This is the moving table of a vision measuring machine, lit from below. Datum: centre of the glass in plan; heights from the rails' mounting plane.

- Two rails, 15 wide and 820 long, hang under it at y ±195, with M4 screws every 60 mm. They run in carriages 384 apart, over ±150 mm.
- Glass 456 x 326 x 10, top at 22. It is levelled from below at its corners and held sideways by four half-round clamps, radius 20 and 6 thick.
- A 50 mm beam must pass over 300 x 200 mm of travel.
- The drive pushes on the front face, y -242, with 1,070 N at most: M5 threads at x 63 and 79, height 12.5; 6 mm dowels below them at height 4.
- Sheet covers, 1.5 thick, close the edges to 846 wide and the rear to y 288. The front cover laps just under 8 mm over the front edge, flush with the top.
- A glass scale, 8 wide, 3 thick and 340 long, is taped under it at y 254, height 0. The underside also takes a limit flag on two M3 screws at x ±7, y 233, and an earth tag on an M5 screw at x -60, y -227.
- For shipping, a lock is held to the rear face by two M5 screws at x ±50, height 10.
- Work: 25 kg. Rail seats must stay flat and parallel.
- 200 a year.

Flat rail seats on a plate this large are the hard part. I use stretched 6061 plate, rough it on a vacuum table, let it spring, and only then skim both rail seats and the scale's seat in one set-up. Each 2 mm deep seat has an inner wall that the rail lies against.

The plate is 843 x 528.5 x 24 mm, so with 1.5 mm covers it reaches the outline. The window is 432 x 302 mm: the beam needs 350 x 250. The rebate is 11 mm deep, so the 10 mm glass stands on its levelling screws and not on the ledge. Round recesses, 41 mm across, take the clamps flush.

Two pockets of 150 x 330 mm, 14 mm deep, lighten the ends from below. I leave the strips along the rails solid, since they carry the load. With the full load at the glass's edge and the table at full travel, that edge may still dip by some hundredths of a millimetre, which must be tested.

The model, in CadQuery:

```python
"""Table. z = 0 is the plate's underside, 2 mm below the rails' mounting plane; x and y start at the centre of the glass."""

import cadquery as cq

UP = (0, 0, 1)
DOWN = (0, 0, -1)
FRONT = (0, -1, 0)
BACK = (0, 1, 0)
SIDES = (-1, 1)
T = 1.5  # covers; also their inside bend radius
LEAD_IN = 0.5
PITCH = {2.5: 0.45, 3: 0.5, 4: 0.7, 5: 0.8, 6: 1, 8: 1.25, 10: 1.5, 12: 1.75, 16: 2}
DOWEL_SLIP = 6.05
DOWEL_DEEP = 11
X_TRAVEL = 300
OVERRUN = 4
BASE_Z = 515
BASE_H = 90
BASE_TOP = BASE_Z + BASE_H
TOE_SCREW_X = 50
RAIL_W = 15
RAIL_PITCH = 60
GUIDE_H = 28
DATUM = 2  # height of the shoulder that a rail or block lies against
X_RAIL_Y, X_RAIL_L = 195, 820
FOOT_Z = BASE_TOP + GUIDE_H
RIB_H = 44
SADDLE_Z = FOOT_Z + RIB_H
SADDLE_T = 18
SADDLE_REAR = 262
SADDLE_TOP = SADDLE_Z + SADDLE_T
BOND_AT = (-60, -227)
STAGE_W = 846
STAGE_REAR = 288
STAGE_TOP = 745
TABLE_Z = SADDLE_TOP + GUIDE_H - DATUM
TABLE_T = STAGE_TOP - TABLE_Z
TABLE_FRONT, TABLE_LAP, TABLE_POCKET, TABLE_POCKET_X = -242, 8, (150, 330, 14), 328
GLASS_L, GLASS_W, GLASS_T, GLASS_R, LEDGE = 456, 326, 10, 6, 12
GLASS_SCREWS = [(a * (GLASS_L - LEDGE) / 2, b * (GLASS_W - LEDGE) / 2) for a in SIDES for b in SIDES]  # under its corners
GLASS_CLAMPS = [(s * GLASS_L / 2, -62, -s * 90) for s in SIDES] + [(s * 165, GLASS_W / 2, 0) for s in SIDES]
GLASS_CLAMP_R, GLASS_CLAMP_T, GLASS_CLAMP_SCREW = 20, 6, 10
EDGE_SCREW_Y = (-214, 0, 214)
EDGE_SCREW_Z = 7
REAR_SCREW_X = (-350, 0, 350)
LOCK_SCREW_Z = 733
NUT_FLANGE_T = 10
CAP_T = 5
CAP_SPIGOT = 2
BUFFER_T = 8
HOUSING_SCREW_Y = 18.5
HOUSING_SCREW_Z = (7, 23)
HOUSING_DOWEL_Y = 10
SMALL = dict(axis=22)
NUT_MIN = CAP_SPIGOT + CAP_T + BUFFER_T
X_SCREW_X = -123
READ_HEAD = (40, 16, 18)
SCALE = (8, 3)
SCALE_SEAT = 22
FLAG_HOLES = 14
FLAG_HOLE_Y = 9
X_LIMIT_Y = 224
X_NUT = NUT_MIN + OVERRUN + X_TRAVEL / 2
X_HOUSING_X = X_SCREW_X + X_NUT + NUT_FLANGE_T
X_SCALE_Y = SADDLE_REAR - READ_HEAD[1] / 2


def rail_holes(length):
    count = (length - 12) // RAIL_PITCH + 1
    return [(k - (count - 1) / 2) * RAIL_PITCH for k in range(count)]


def housing_holes(height=HOUSING_SCREW_Y):
    return [(X_HOUSING_X + z, TABLE_FRONT, SADDLE_TOP + SMALL["axis"] + height - TABLE_Z) for z in HOUSING_SCREW_Z]


def block(x, y, z):
    """A box between two values on each axis."""
    size = [abs(b - a) for a, b in (x, y, z)]
    return cq.Workplane("XY").box(*size, centered=False).translate((min(x), min(y), min(z)))


def rounded(length, width, height, radius):
    """A box on z = 0 with rounded upright edges."""
    return cq.Workplane("XY").box(length, width, height, centered=(True, True, False)).edges("|Z").fillet(radius)


def drilled(body, points, face, d, depth, lead_in=0):
    """Holes whose mouths lie at points, in a face that looks along face."""
    inward = cq.Vector(*face) * -1
    holes = [cq.Solid.makeCylinder(d / 2, depth, cq.Vector(*p), inward) for p in points]
    body = body.cut(cq.Workplane("XY").newObject(holes))
    if lead_in:
        cones = [cq.Solid.makeCone(d / 2 + lead_in, d / 2, lead_in, cq.Vector(*p), inward) for p in points]
        body = body.cut(cq.Workplane("XY").newObject(cones))
    return body


def tapped(body, points, face, size, depth):
    """Blind threads, drilled three pitches deeper than they are tapped."""
    body = drilled(body, points, face, size, depth)
    return drilled(body, points, face, size - PITCH[size], depth + 3 * PITCH[size])


GLASS_CLAMP_PLACES = [cq.Location((x, y, TABLE_T - GLASS_CLAMP_T), (0, 0, turn)) for x, y, turn in GLASS_CLAMPS]

side, rear = STAGE_W / 2 - T, STAGE_REAR - T
table = block((-side, side), (TABLE_FRONT, rear), (0, TABLE_T))
table = table.cut(rounded(GLASS_L - 2 * LEDGE, GLASS_W - 2 * LEDGE, TABLE_T, 12))
# rebate; the rear clamps push the glass against its front wall
table = table.cut(rounded(GLASS_L + 1, GLASS_W + 1, GLASS_T + 1, GLASS_R + 0.5).translate((0, 0.5, TABLE_T - GLASS_T - 1)))
table = drilled(table, [(x, y, TABLE_T) for x, y, _ in GLASS_CLAMPS], UP, 2 * GLASS_CLAMP_R + 1, GLASS_CLAMP_T)
table = table.cut(block((-side, side), (TABLE_FRONT, TABLE_FRONT + TABLE_LAP), (TABLE_T - T, TABLE_T)))
for s in SIDES:  # rail seats, each rail against the inner wall
    table = table.cut(block((-side, side), (s * (X_RAIL_Y - RAIL_W / 2), s * (X_RAIL_Y + RAIL_W)), (0, DATUM)))
scale_edge = X_SCALE_Y - SCALE[0] / 2
table = table.cut(block((-side, side), (scale_edge, scale_edge + SCALE_SEAT), (0, DATUM)))
for s in SIDES:  # lightening pockets
    table = table.cut(rounded(*TABLE_POCKET, 16).translate((s * TABLE_POCKET_X, 0, 0)))
table = tapped(table, [(x, s * X_RAIL_Y, DATUM) for s in SIDES for x in rail_holes(X_RAIL_L)], DOWN, 4, 12)
table = tapped(table, [(s * FLAG_HOLES / 2, X_LIMIT_Y + FLAG_HOLE_Y, 0) for s in SIDES], DOWN, 3, 8)
table = drilled(table, [(x, y, 0) for x, y in GLASS_SCREWS], DOWN, 5, TABLE_T)
clamp_screws = [(place * cq.Location((0, GLASS_CLAMP_SCREW, 0))).toTuple()[0] for place in GLASS_CLAMP_PLACES]
table = tapped(table, clamp_screws, UP, 4, 10)
table = tapped(table, housing_holes(), FRONT, 5, 15)
table = drilled(table, housing_holes(HOUSING_DOWEL_Y), FRONT, DOWEL_SLIP, DOWEL_DEEP, LEAD_IN)
table = tapped(table, [(*BOND_AT, 0)], DOWN, 5, 12)
table = tapped(table, [(s * TOE_SCREW_X, rear, LOCK_SCREW_Z - TABLE_Z) for s in SIDES], BACK, 5, 12)
for s in SIDES:
    table = tapped(table, [(s * side, y, TABLE_T - EDGE_SCREW_Z) for y in EDGE_SCREW_Y], (s, 0, 0), 3, 8)
table = tapped(table, [(x, rear, TABLE_T - EDGE_SCREW_Z) for x in REAR_SCREW_X], BACK, 3, 8)

result = table
```
